The folded control panel of a premium grill ends in a raw edge at the right. A bright cap must cover that end.

Datum: the panel's front nose, and the outer face of the side plate.
- From the nose, the panel's upper face runs 73 mm back and 104 up, its lower face 73 back and 78 down. The panel ends 1.5 mm inside the side plate's outer face.
- The cap starts 38 mm inboard, in line with the lid's end.
- Two tapping screws, 4.2 x 9.5 with heads 8 mm wide and 3.5 high, hold cap, side plate and panel together. They sit 52.8 mm back and 52.7 up, and 50.5 back and 34.9 down.
- A vent strip stands 76 mm behind the nose.
- No screw head may stand proud. Outdoors, handled daily.
- 3,000 a year.

The cap is a V-shaped sleeve with one closed end and screw seats of exact depth. Folding would leave seams on show, so it is die-cast in zinc, which fills 2 mm walls and takes chrome well.

The sleeve slides over the panel from the side. Its inside has one degree of draft, so the gap to the panel shrinks from about 1 mm at the mouth to 0.4 at the panel's end. It stops 1 mm short of the vent strip and is open at the back.

The end face stands 5 mm outside the side plate. At each screw, a boss reaches in to touch the plate and a cup 3.5 mm deep sinks the head flush. This leaves 1.5 mm of zinc under the head, and the clamping force passes straight through the boss without bending the end wall. The nose has a 5 mm radius outside, and the edge of the end face 2 mm along both slopes and round the nose, for the hand. The rest of that edge, at the back, is drawn square, and so is the outer edge of the mouth, which stands 3 mm off the panel's face. Both must be broken by 0.5 mm before plating.

The model, in CadQuery:

```python
"""Right panel cap.

X runs to the right from the grill's middle, Y to the back and Z up from the floor.
The side plate's outer face is at x = 516 (HALF), the panel's nose at y = -73, z = 808.
"""

from math import cos, radians, sin, tan
import cadquery as cq

THICK = 1.5
CLEAR = 4.8
HALF = 516
SLOPE, NOSE_Y, NOSE_Z, CHIN_Z, KNOB_Z = 35, -73, 808, 730, 860
PANEL_Z = NOSE_Z - NOSE_Y / tan(radians(SLOPE))
KNOB_Y = NOSE_Y + (KNOB_Z - NOSE_Z) * tan(radians(SLOPE))
OUT = (0, -cos(radians(SLOPE)), sin(radians(SLOPE)))  # square to the panel's upper face
FACE = cq.Plane((0, KNOB_Y, KNOB_Z), (1, 0, 0), OUT)
CHIN = cq.Plane((0, NOSE_Y, NOSE_Z), (1, 0, 0), (0, CHIN_Z - NOSE_Z, NOSE_Y))
CAP_X = 478
VENT_Y = 3

PANEL_SPOTS = [
    (p.y, p.z)
    for p in (
        FACE.toWorldCoords((0, 10, -13)),
        CHIN.toWorldCoords((0, -60, -13)),
    )
]


def peg(x, d, length, draft=0):
    """Round bosses or holes at the panel's screws, from x inward, narrowing by the draft."""
    return (
        cq.Workplane("ZY", origin=(x, 0, 0))
        .pushPoints([(z, y) for y, z in PANEL_SPOTS])
        .circle(d / 2)
        .extrude(length, taper=draft)
    )


PANEL_CAP_X, PANEL_CAP_WALL = 521, 2


def panel_cap_room(gap=0.3):
    """The panel's nose, a gap larger, with draft; it runs out at the back."""
    nose = cq.Vector(NOSE_Y, NOSE_Z, 0)
    corners = [nose + (cq.Vector(0, z, 0) - nose) * 1.6 for z in (CHIN_Z, PANEL_Z)]
    grow = gap + 0.75
    outline = cq.Wire.makePolygon([nose, *corners], close=True).offset2D(grow, "intersection")[0]
    profile = cq.Sketch().face(outline).vertices("<X").fillet(2 + grow)
    return (
        cq.Workplane("YZ", origin=(CAP_X, 0, 0))
        .placeSketch(profile)
        .extrude(PANEL_CAP_X - PANEL_CAP_WALL - CAP_X, taper=1)
        .faces(">X")
        .edges()
        .fillet(0.6)
    )


def make_right_panel_cap():
    outline = [
        (10, CHIN_Z - 1.5),
        (10, PANEL_Z + 1.5),
        (-2.7, PANEL_Z + 1.5),
        (NOSE_Y - 3.9, NOSE_Z - 0.4),
        (-2.8, CHIN_Z - 1.5),
    ]
    profile = cq.Sketch().polygon([*outline, outline[0]]).vertices("<X").fillet(5)
    back = cq.Workplane("XZ", origin=(CAP_X, VENT_Y - 1, NOSE_Z)).rect(200, 300).extrude(-20)
    cap = (
        cq.Workplane("YZ", origin=(CAP_X, 0, 0))
        .placeSketch(profile)
        .extrude(PANEL_CAP_X - CAP_X, taper=1)
        .cut(back)
    )
    cap = cap.faces(">X").edges().filter(lambda e: e.Center().y < -10).fillet(2)
    return (
        cap.cut(panel_cap_room())
        # the screw heads sink into two cups
        .union(peg(PANEL_CAP_X - 1, 14, PANEL_CAP_X - 1 - HALF, draft=3))
        .cut(peg(PANEL_CAP_X, 10, PANEL_CAP_X - HALF - THICK, draft=5))
        .cut(peg(HALF + THICK + 4, CLEAR, 8))
    )


result = make_right_panel_cap()
```
